This plate carries the two folding blades of a 1.1 m drone rotor and bolts to the motor. A second plate closes over the blades.

From the shaft's axis, on the motor's hub face:
- Hub face: 50 mm across, with four M4 threads on a 26 mm square.
- The shaft's head, 20 mm across, stands 2.5 mm proud and centres the plate.
- Each blade turns on a 12 mm steel stud, 36 mm out on either side, pressed into the plate from below.
- A 34 mm washer lies on the plate round each stud; washers and blade are 15.2 mm thick together.
- At 3,600 rpm each blade pulls outward with about 5 kN, and lifts with 185 N at 345 mm beyond its stud.
- Imbalance shakes the whole aircraft.
- 1,600 a year.

Lift bends each blade upward, which pulls the lower end of its stud outward. On top of half the 5 kN, this plate takes at most 185 N x 0.345 m / 15.2 mm = 4.2 kN, so 6.7 kN in all. I make it 6 mm thick in 7075-T6. Beside a stud's hole, (34 - 12) x 6 = 132 mm² carries that at 51 MPa, low enough for a load that comes back with every flight.

The outline follows the neighbours: ends of 17 mm radius under the washers, a 50 mm round over the hub, and 12 mm fillets between them, so the pull flows without a notch.

Balance depends on how well the studs sit about the shaft. The centre hole and both stud holes are therefore milled in one set-up. The four screw holes have clearance and leave the centring to the shaft's head. The centre hole is 20 H7, and I ask the shaft's designer to turn the head to 20 h6. A hole with 0.2 mm of play would let the plate and both blades sit 0.1 mm off the axis, which at 3,600 rpm shakes with 14 N for each kilogram that is off. The close fit leaves at most 0.017 mm, and so 2.4 N. Paint would fill so small a gap, so the hole is masked when the plate is painted.

CAD program (build123d, mm):

```python
"""Lower hub plate."""

import functools
from build123d import *

HUB_D = 50
SHAFT_HEAD = 20
HUB_SCREW_PITCH = 26
HUB_LOWER_T = 6
HUB_END_R = 17
BLADE_PIVOT = 36
BLADE_STUD_D = 12
CLEAR = {3: 3.4, 4: 4.5, 5: 5.5, 6: 6.6}
cache = functools.cache


@cache
def make_lower_hub_plate():
    with BuildPart() as plate:
        with BuildSketch() as outline:
            SlotCenterToCenter(2 * BLADE_PIVOT, 2 * HUB_END_R)
            Circle(HUB_D / 2)
            fillet(outline.vertices().filter_by(lambda v: abs(v.X) < HUB_D / 2 - 1), 12)
            Circle(SHAFT_HEAD / 2, mode=Mode.SUBTRACT)  # H7 and free of paint: it centres the plate on the shaft's h6 head
            with GridLocations(HUB_SCREW_PITCH, HUB_SCREW_PITCH, 2, 2):
                Circle(CLEAR[4] / 2, mode=Mode.SUBTRACT)
            with GridLocations(2 * BLADE_PIVOT, 0, 2, 1):
                Circle(BLADE_STUD_D / 2, mode=Mode.SUBTRACT)
        extrude(amount=HUB_LOWER_T)
    return plate.part


result = make_lower_hub_plate()
```
